- Purpose: seal a round cable where it leaves a motor's cast base, to IP44.
- Cable: 5.7 mm across, smooth sheath. Its axis is the datum.
- Seat in the casting: an arch of radius 4.5 over the axis, 6 mm long. Its sides widen to ±4.8 at a flat floor 4.5 below the axis. A groove 1 mm deeper runs round the arch at mid-length, 2 mm wide at the top and drafted to 3 mm at the floor.
- The floor is a flat plastic cover, screwed up after the cable is in place.
- The seat's outer end is open; the cable is clamped elsewhere against pulling.
- −30 to +50 °C outside, warmer beside the motor; damp air.
- 50,000 a year.

The seal must press on the cable, the arch and the flat cover at once, so the piece is a solid block in the seat's shape with a hole for the cable. EPDM stands damp, cold and motor heat.

It is 0.2 mm oversize on the arch and the floor, and the hole is 5.3 mm for the 5.7 mm cable. The wall over the cable is 2.05 mm free and 1.65 mm fitted, a squeeze of one fifth. Rubber keeps its volume, so it bulges out of the seat's open end.

A rib 2 mm wide and 1 mm high fits the groove at the top, with 0.5 mm free on each side at the floor, and stops the piece following the cable when it is fed through. The underside is flat, without a rib, because the cover is flat.

The model, in build123d:

```python
"""Grommet."""

from build123d import *

CABLE_D = 5.7
CABLE_Z = 7.9
CHANNEL_W = 9
GROMMET_L, GROMMET_RIB, GROMMET_RIB_W, SQUEEZE = 6, 1, 2, 0.2  # squeezed inside and out, by a fifth of its wall in all
LID_SEAT = 3.4


def arch(r, foot):
    """A round-topped opening about the cable's axis, drafted down to `foot`."""
    with BuildSketch() as outline:
        with BuildLine():
            ThreePointArc((r, 0), (0, r), (-r, 0))
            Polyline((-r, 0), (-r - 0.3, foot), (r + 0.3, foot), (r, 0))
        make_face()
    return outline.sketch


def grommet_seat(grow=0.0, run_out=3):
    """The ribbed arch that the grommet fills, about the cable's axis."""
    body_r, foot = CHANNEL_W / 2 + grow, LID_SEAT - CABLE_Z - grow
    with BuildPart() as seat:
        for r, length, more in ((body_r, GROMMET_L, run_out), (body_r + GROMMET_RIB, GROMMET_RIB_W, 0)):
            with BuildSketch(Plane.YZ.offset(length / 2)):
                add(arch(r, foot))
            extrude(amount=-length - more)
    return seat.part


with BuildPart() as grommet:
    add(grommet_seat(SQUEEZE, run_out=0))
    with Locations(Plane.YZ):
        Hole(CABLE_D / 2 - SQUEEZE)

result = grommet.part
```
